- Binds the two glued halves of a transformer's ferrite core, and insulates the core from output parts beside it.
- Closed core: 29.8 x 31.6 mm in plan, 9.6 mm thick, its mid-plane 13 mm above the circuit board. It counts as live with the mains.
- Nearest output part: a choke coil whose enamel does not count as insulation, 8.7 mm in diameter, lying parallel to the core's 29.8 mm end face. Its axis is 4.85 mm above the board and 22.3 mm from the core's middle.
- Path from core to coil, over surfaces and through air: at least 6 mm.
- Pin bars and windings lie inside the core's outline in plan.
- Warm air inside a case with open vents at both ends, moved by convection alone. One per transformer, 200,000 a year.

Without a barrier, the core's lower edge is only 3 mm from the choke coil, half of what is asked. Moving the choke is not open to me, so the binding tape has to lengthen the path.

I wrap polyester tape round the closed core, 0.2 mm thick in all and 18 mm wide. The core is 9.6 mm thick, so the tape stands out 4.2 mm above and below it. From the core's edge the path now runs 4.2 mm down the tape, 0.2 round its edge and 2.0 through air to the coil: 6.4 mm.

The lower edge stays 4 mm clear of the board. The band follows the core's rectangle closely, 30.2 x 32 mm outside, so it also holds the halves together.

CAD program (OpenSCAD, mm):

```openscad
// Core tape. It binds the halves, and stands out as a barrier between the core and the output's parts.

$fn = 96;

AXIS_Z = 13;
CORE_W = 29.8;
CORE_H = 15.8;
TAPE_T = 0.2;
CORE_TAPE_W = 18;

module wrap() {
    translate([0, 0, AXIS_Z])
        linear_extrude(height = CORE_TAPE_W, center = true)
            difference() {
                // The corners' centres are the core's corners.
                offset(r = TAPE_T)
                    square([CORE_W, 2 * CORE_H], center = true);
                square([CORE_W, 2 * CORE_H], center = true);
            }
}

wrap();
```
